Vacuum interrupters for 12 kV switchgear break up to 20 kA between two butting contacts. This is the stationary one. Heights are from the plane in which the contacts touch.

- Stem below: copper, 26 mm diameter, end face at −8 mm, with a 15.9 mm spigot up to −5 mm. The joint is made in a vacuum furnace at about 800 °C.
- The moving contact bears on a ring 16 to 26 mm in diameter, with up to 2.3 kN, and withdraws by 9 mm.
- Metal shield round both: 54.4 mm inside.
- 630 A when closed. When they part, the arc must not stay in one spot, and the contacts must not weld together.
- High vacuum for life; no access after sealing.
- 2,400 a year.

An arc of 20 kA that stands still melts a pit into the contact. The disc is therefore shaped so that the current itself moves the arc.

Four slots, 2.5 mm wide, run out through the rim, almost along a tangent. They start at a radius of 10.75 mm, inside the stem's edge, so current on its way to the rim has to follow the arms between them. Its field then drives the arc round the rim.

The material is copper-chromium: copper carries the current, and chromium resists welding and wear. It is pressed with its slots and sintered, which at 2,400 a year saves milling them.

The disc is 42 mm across, 6 mm clear of the shield all round. Its face is raised only between 16 and 26 mm diameter. The centre lies 1 mm lower and the rim slopes away, so the contacts touch on that ring alone.

The back is ground for the braze. A 16 mm recess, 3 mm deep, centres the disc on the stem's spigot.

The part in FreeCAD (millimetres):

```python
"""Fixed contact."""

import math
import FreeCAD as App
import Part
from FreeCAD import Vector


def polar(radius, angle, about=(0, 0)):
    return (about[0] + radius * math.cos(math.radians(angle)), about[1] + radius * math.sin(math.radians(angle)))


def heading(start, end):
    return math.degrees(math.atan2(end[1] - start[1], end[0] - start[0]))


CONTACT_D = 42
CONTACT_T = 8
SPIGOT_D = 16
SPIGOT_H = 3
CONTACT_SLOTS, CONTACT_SLOT_W, CONTACT_SLOT_ROOT, CONTACT_SLOT_LEAN = 4, 2.5, 12, 55


def poly(*corners):
    """An outline in XZ through corners (u, v), or (u, v, radius) where they are rounded."""
    spots = [Vector(c[0], 0, c[1]) for c in corners]
    paths = []
    for i, corner in enumerate(corners):
        spot = spots[i]
        if len(corner) > 2:
            radius = corner[2]
            before = (spots[i - 1] - spot).normalize()
            after = (spots[(i + 1) % len(spots)] - spot).normalize()
            half = before.getAngle(after) / 2
            inward = (before + after).normalize()
            reach = radius / math.tan(half)
            middle = spot + inward * (radius / math.sin(half) - radius)
            paths.append([spot + before * reach, middle, spot + after * reach])
        else:
            paths.append([spot])
    edges = []
    for i, path in enumerate(paths):
        if len(path) == 3:
            edges.append(Part.Arc(*path).toShape())
        edges.append(Part.LineSegment(path[-1], paths[(i + 1) % len(paths)][0]).toShape())
    return Part.Face(Part.Wire(edges))


def slot(width, start, end, bottom, top):
    """A round-ended slot between two centres (x, y), from bottom to top."""
    way, r = heading(start, end), width / 2
    a, b, c, d = [Vector(*polar(r, way + side, spot), bottom)
                  for spot, side in ((start, -90), (end, -90), (end, 90), (start, 90))]
    end_mid = Vector(*polar(r, way, end), bottom)
    start_mid = Vector(*polar(r, way + 180, start), bottom)
    outline = Part.Wire([
        Part.LineSegment(a, b).toShape(),
        Part.Arc(b, end_mid, c).toShape(),
        Part.LineSegment(c, d).toShape(),
        Part.Arc(d, start_mid, a).toShape(),
    ])
    return Part.Face(outline).extrude(Vector(0, 0, top - bottom))


def turn(*profile):
    """Revolves a profile of (radius, place along the axis) about z."""
    return poly(*profile).revolve(Vector(0, 0, 0), Vector(0, 0, 1), 360)


stock = 0

wide, back = CONTACT_D / 2, -CONTACT_T - stock
disc = turn((0, -1), (7, -1), (8, 0), (13, 0), (wide, -1, 2), (wide, back, 2), (SPIGOT_D / 2, back), (SPIGOT_D / 2, SPIGOT_H - CONTACT_T), (0, SPIGOT_H - CONTACT_T))
angles = [360 * n / CONTACT_SLOTS for n in range(CONTACT_SLOTS)]
disc = disc.cut([slot(CONTACT_SLOT_W, polar(CONTACT_SLOT_ROOT, a), polar(wide + 4, a + CONTACT_SLOT_LEAN), back, 0) for a in angles])

result = disc.removeSplitter()
Part.show(result)
```
